A robot's torso has a rear and a front shell of 3 mm ABS, which meet in an upright seam. This part gives the rear shell a fixing point and keeps the two flanks in line. Datum: the screw's axis and the seam plane.

- Rear shell: the flank's inner face is 16 mm outside the screw's axis at the seam, and leans in by 1° on both sides of it.
- Crossbar: the part bears on its rear face, 19 mm behind the seam. It is at least 30 mm high and ends 9 mm outside the screw's axis.
- An M4 screw comes through the bar from the front, reaches 7 mm in, and is undone in service.
- The front shell slides on from the front.
- Load: 100 N along the screw.
- 400 a year.

A mould could open along the screw's axis and would need no side core. But the solid behind the bar, 13 to 26 mm deep, would sink unless it is cored out, and 400 a year hardly pay for a tool. Printed PA12 takes that shape without a tool, and it can be bonded to ABS.

The outer side follows the flank's 1° and is glued over about 43 × 30 mm. 100 N over that area is under 0.1 MPa. The back slopes away from the screw to the flank, which lengthens the bond without a heavy block.

A screw that is undone in service shouldn't cut its own thread in nylon, so a 5 mm hole, 10 mm deep, takes an 8 mm M4 insert.

The tongue passes the bar's end with 2 mm to spare and reaches 12 mm beyond the seam. It is nearly 5 mm thick, stands 0.25 mm off the front shell's flank, and tapers at its tip so that the shell finds its way on.

CAD program (build123d, mm):

```python
"""Shell block. Bonded inside a flank of the rear shell; its tongue laps the seam and locates the front shell"""

import math
from build123d import *

WALL = 3  # formed ABS shells
PLATE = 4
INSERT_D, INSERT_L = 5, 8  # M4 heat-set inserts
PROFILE = 30
COLUMN_FACE = PROFILE / 2
TORSO_W = 372
TORSO_DRAFT = 1  # the flanks lean in from the seam
BAR_L = 352
BAR_H = 30
BLOCK_X = 167
BLOCK_DEPTH = 26
UP = (Align.CENTER, Align.CENTER, Align.MIN)
CUT = Mode.SUBTRACT


def rod(d, z0, z1, mode=Mode.ADD):
    with Locations((0, 0, z0)):
        Cylinder(d / 2, z1 - z0, align=UP, mode=mode)


BLOCK_Y = COLUMN_FACE + PLATE

def flank(y):
    return TORSO_W / 2 - WALL - 0.05 - abs(y) * math.tan(math.radians(TORSO_DRAFT)) - BLOCK_X
tongue, back = BAR_L / 2 + 2 - BLOCK_X, BLOCK_Y + BLOCK_DEPTH
with BuildPart() as block:
    with BuildSketch():
        Polygon((flank(back), back), (-7, BLOCK_Y + 13), (-7, BLOCK_Y), (tongue, BLOCK_Y), (tongue, -12), (flank(12) - 1.5, -12), (flank(8) - 0.2, -8), (flank(0) - 0.2, 0), (flank(2), 2), align=None)
    extrude(amount=BAR_H / 2, both=True)
    with Locations(Plane.XZ.offset(-BLOCK_Y)):
        rod(INSERT_D, -INSERT_L - 2, 0, CUT)

result = block.part
```
